- Joins a prosthetic hand to its rotating wrist and carries the thumb's post. 100 a year.
- Datum: wrist axis and the hand-side face; x toward the thumb, y toward the palm, depth toward the wrist.
- Wrist hub: 46 mm outside, its 40 mm bore open from 8 to 17.5 mm deep. Three countersunk M2.5 screws enter radially at 12.2 mm, at 90, 210 and 330°.
- Hand frame: two M3 threads at (±6.5, −9.3), screwed from the wrist side. A 152 N bag pulls each with 460 N.
- Thumb post: 6 mm, at (15, 10), cross-drilled 2 mm at 3.3 mm deep; turned by up to 0.5 N·m, at which the thumb's clutch gives way.
- The thumb's 4 mm wide tail turns about the post and must stop pointing at 205° and 273°, against 3 mm pins 8 mm from the post.
- A sensor's M2 screw at (11.3, −2.5).
- A plug of 13 × 2.8 mm passes along the axis.

Nearly everything is round about one axis, so I turn it from 7075 and mill the holes. The alloy holds the small threads.

The body is a 47 mm disc, 8 mm thick, with a 39.95 mm spigot 8 mm long that centres the hub. The 14 mm bore passes the plug's 13.3 mm diagonal.

The post decides the rim: it stands 18 mm out, which leaves 2.5 mm of wall beside it. Its hole is 7.2 mm deep. The cross pin enters from the rim through a 2.1 mm hole and grips only inboard of the post's middle, so pressing it in doesn't spread that thin wall.

Half the tail plus half a pin is 3.5 mm, or 26° at 8 mm radius. The stop pins therefore stand at 179° and 299° from the post.

The M3 heads are sunk to leave 5 mm of metal under them, and lie inside the spigot, clear of the hub.

The part in FreeCAD (millimetres):

```python
"""Hand base. z runs toward the wrist, and the hand-side face lies at z = -5: depth is z + 5."""

import math
import FreeCAD as App
import Part
from FreeCAD import Vector

THUMB_AXIS = (10, 15)  # toward the palm, toward the thumb
THUMB_LEAN = 25
THUMB_SWING = 68
PITCH = {2: 0.4, 2.5: 0.45, 3: 0.5, 4: 0.7}
CLEAR = {2: 2.2, 2.5: 2.7, 3: 3.4}
COUNTERBORE = {2: 4.2, 2.5: 5, 3: 6}
PIVOT = 3
PIVOT_TIGHT = 2.98
LINK_PIN_TIGHT = 2
LEAD_IN, EDGE = 0.5, 0.3
BASE_TOP = 5
TAIL_WIDTH = 4
TAIL_REACH = 9.5
STOP_RADIUS = 8
STOP_HOLE = 7.3
POST_D = 6
POST_PIN_AT = 1.7
POST_PIN_WAY = 2.1
POST_SEAT = 7.2
SENSOR = ((-6.5, 2.5), 4, 4)
SENSOR_SCREW = -4.3
SENSOR_GAP = 0.8
SENSOR_TAPPED = 4.7
FOOT_SCREWS = [(-9.3, -6.5), (-9.3, 6.5)]
BASE_D = 47
SPIGOT_D = 40
SLIP_FIT = 0.05
RING_END = 3
SPIGOT_END = 11
BASE_BORE = 14
HUB_SCREW_Z, HUB_SCREW_ANGLES, HUB_TAPPED = 7.2, (90, 210, 330), 6
BASE_OUTSIDE = [(BASE_D / 2, -BASE_TOP, EDGE), (BASE_D / 2, RING_END, EDGE), ((SPIGOT_D - SLIP_FIT) / 2, RING_END), ((SPIGOT_D - SLIP_FIT) / 2, SPIGOT_END, LEAD_IN)]
BASE_INSIDE = [(BASE_BORE / 2, SPIGOT_END, 1), (BASE_BORE / 2, -BASE_TOP, LEAD_IN)]
UP = Vector(0, 0, 1)
FAR = 150  # past everything that is cut


def polar(radius, angle):
    return Vector(radius * math.cos(math.radians(angle)), radius * math.sin(math.radians(angle)), 0)


def heading(way):
    return math.degrees(math.atan2(way.y, way.x))


def radial(radius, angle, z):
    """A point on a round face of the wrist, and the way inward from it."""
    return polar(radius, angle) + Vector(0, 0, z), polar(-1, angle)


STOP_OFFSET = math.degrees(math.asin((TAIL_WIDTH + PIVOT) / 2 / STOP_RADIUS))
POST_IN_BASE = Vector(THUMB_AXIS[1], THUMB_AXIS[0], 0)
POST_PIN = radial(BASE_D / 2, heading(POST_IN_BASE), -POST_PIN_AT)
SENSOR_SEAT = App.Placement(POST_IN_BASE - Vector(0, 0, BASE_TOP), App.Rotation(UP, THUMB_LEAN + THUMB_SWING - 90))
STOPS_IN_BASE = [POST_IN_BASE + polar(STOP_RADIUS, 180 + THUMB_LEAN + turn) for turn in (-STOP_OFFSET, THUMB_SWING + STOP_OFFSET)]


def turned(section):
    """A half section of (radius, z), revolved about z."""
    points = chamfered(section)
    face = Part.Face(Part.makePolygon(points + points[:1]))
    return face.revolve(Vector(0, 0, 0), UP, 360)


def chamfered(section):
    """The corners of a half section; one with a third number is chamfered by that much."""
    points = []
    for before, corner, after in zip(section[-1:] + section[:-1], section, section[1:] + section[:1]):
        here = Vector(corner[0], 0, corner[1])
        if len(corner) == 3:
            for other in (before, after):
                way = (Vector(other[0], 0, other[1]) - here).normalize()
                points.append(here + way * corner[2])
        else:
            points.append(here)
    return points


def drill(point, way, diameter, depth):
    """A cylinder from a point, along way into the part."""
    return Part.makeCylinder(diameter / 2, depth, point, way)


def mouth(point, way, diameter):
    """The lead-in of a hole that runs from a point along way."""
    return Part.makeCone(diameter / 2 + EDGE, diameter / 2 - EDGE, 2 * EDGE, point, way)


def tap_drill_depth(size, depth):
    return depth + 3 * PITCH[size]


def tap(point, way, size, depth):
    """A blind thread with its drilled run-out."""
    return [
        drill(point, way, size, depth),
        drill(point, way, size - PITCH[size], tap_drill_depth(size, depth)),
    ]


base = turned(BASE_OUTSIDE + BASE_INSIDE)

cuts = []
for y, x in FOOT_SCREWS:
    cuts.append(drill(Vector(x, y, -FAR), UP, CLEAR[3], 2 * FAR))
    cuts.append(drill(Vector(x, y, 0), UP, COUNTERBORE[3], FAR))
for point, diameter, depth in ((POST_IN_BASE, POST_D, POST_SEAT), *((stop, PIVOT_TIGHT, STOP_HOLE) for stop in STOPS_IN_BASE)):
    seat = point - Vector(0, 0, BASE_TOP)
    cuts.append(drill(seat, UP, diameter, depth))
    cuts.append(mouth(seat, UP, diameter))
cuts.append(drill(*POST_PIN, LINK_PIN_TIGHT, BASE_D / 2))
cuts.append(drill(*POST_PIN, POST_PIN_WAY, BASE_D / 2 - POST_IN_BASE.Length))
sensor_screw = SENSOR_SEAT.multVec(Vector(SENSOR_SCREW, -TAIL_REACH - SENSOR_GAP - SENSOR[1] / 2, 0))
cuts += tap(sensor_screw, UP, 2, SENSOR_TAPPED)
for angle in HUB_SCREW_ANGLES:
    cuts += tap(*radial(SPIGOT_D / 2, angle, HUB_SCREW_Z), 2.5, HUB_TAPPED)

for tool in cuts:
    base = base.cut(tool)

result = base.removeSplitter()
Part.show(result)
```
